Two lever switches on a mower's deck sense its sprung bumper, one each side. At rest the bumper holds each lever pressed, by pulling forward on it from behind; a knock from the front lets it go. Design the piece between bumper and lever, one part for both sides.

Datum is the point where the lever is touched. The bumper's inner face, curved at 122.5 radius, is 34 to 35 mm ahead. The lever's face is turned 20 degrees from square to the travel, so that it looks back and a little inboard. The only free lane forward lies from 2.5 to 13.5 mm inboard of the datum, between the lever's tip and a spring block. The deck is 5 mm below. A knock drives the bumper up to 12 mm back, and a steel bowl stands 24 mm behind the datum.

The trip point must be adjustable with a 3 x 8 thread-forming screw, whose hexagon head, 2 high, touches the lever. The lever pushes with under 5 N. Outdoor use, 20 a year.

The piece has to reach round the switch and hook in behind its lever. I print it in ASA, lying flat, so that the layers run along arm and hook. It glues to the bumper.

The arm is 6 x 6 mm and runs straight forward in the free lane. The lever's push passes about 20 mm from the arm's root, so at 5 N the stress there is 5 x 20 / 36 = 3 MPa. Its foot widens to 12 mm, 2.5 thick, and follows the bumper's curve for the glue.

The hook is a 6 mm thick block turned by 20 degrees, so that the screw meets the lever squarely. A 2.4 mm hole right through it lets the screw form its own thread and be turned to set the trip point. With the bumper fully in, hook and screw stay about 2 mm clear of the bowl.

The part is symmetrical about its mid-plane. Turned over, it fits the other side.

CAD program (OpenSCAD, mm):

```openscad
/*
Striker. An arm from the bumper, past the end of the switch, whose hook lies behind the lever.

The origin is the mouth of the screw hole, 3 mm behind the point where the lever is touched. Y runs back along the hole,
20 degrees from the travel; Z points down on the mower's left side and up on its right.
*/

$fn = 96;
BAND_FN = 720;
eps = 0.01;

NOSE_X = 451;
DECK_HALF = 197;
NOSE_R = 125;
BAND_NOSE = 467;
BAND_HALF = 203;
BAND_R = 125;
BAND_T = 2.5;
BAND_CENTRE = [BAND_NOSE - BAND_R, BAND_HALF - BAND_R];
BAND_IN_R = BAND_R - BAND_T;
SWITCH_ANGLE = 20;  // about the centre of the deck's nose corner
SWITCH_R = 115;
LEVER_HELD = 9.8;
STRIKER_W = 6;
STRIKER_Y = 85;
STRIKER_HOOK = [8, 6];  // hooks behind the lever
STRIKER_FOOT = [2.5, 12];
STRIKER_PILOT = 2.4;
STRIKER_ALONG = 12;
TRIP_HEAD = 2;
TRIP_PROUD = 1;
ARM_FILLET = 2;
END_FILLET = 1;

function polar(radius, angle, centre = [0, 0]) = centre + radius * [cos(angle), sin(angle)];

NOSE_CENTRE = [NOSE_X - NOSE_R, DECK_HALF - NOSE_R];
SWITCH_XY = polar(SWITCH_R, SWITCH_ANGLE, NOSE_CENTRE);
STRIKER_XY = SWITCH_XY
    + polar(STRIKER_ALONG, SWITCH_ANGLE - 90)
    - polar(LEVER_HELD + TRIP_HEAD + TRIP_PROUD, SWITCH_ANGLE);

hook_w = STRIKER_HOOK[0];
hook_t = STRIKER_HOOK[1];
foot_t = STRIKER_FOOT[0];
foot_w = STRIKER_FOOT[1];
heel = STRIKER_XY[0] + hook_w * sin(SWITCH_ANGLE) - hook_t * cos(SWITCH_ANGLE);

// the mower's axes, as the striker sees them
module plan() {
    rotate(SWITCH_ANGLE - 90)
        mirror([0, 1, 0])
            translate(-STRIKER_XY)
                children();
}

// the space inside the band, from the arm's side on, with its corner rounded
module band_inside() {
    offset(r = END_FILLET) offset(delta = -END_FILLET)
        intersection() {
            translate(BAND_CENTRE) circle(BAND_IN_R, $fn = BAND_FN);
            translate([BAND_CENTRE[0], STRIKER_Y]) square(BAND_R);
        }
}

module arm() {
    intersection() {
        offset(r = -ARM_FILLET) offset(delta = ARM_FILLET)
            union() {
                difference() {  // its foot follows the band
                    translate([heel, STRIKER_Y]) square([BAND_NOSE - heel, foot_w]);
                    translate(BAND_CENTRE) circle(BAND_IN_R - foot_t, $fn = BAND_FN);
                }
                translate([heel, STRIKER_Y - eps]) square([BAND_NOSE - heel, STRIKER_W + eps]);
            }
        band_inside();
    }
}

// runs into the arm at its right end
module hook() {
    hull() {
        for (y = [END_FILLET, hook_t - END_FILLET])
            translate([-hook_w / 2 + END_FILLET, y]) circle(END_FILLET);
        square([hook_w + eps, hook_t]);
    }
}

difference() {
    linear_extrude(STRIKER_W, center = true)
        union() {
            plan() arm();
            hook();
        }
    translate([0, -eps, 0])
        rotate([-90, 0, 0])
            cylinder(d = STRIKER_PILOT, h = hook_t + 2 * eps);
}
```
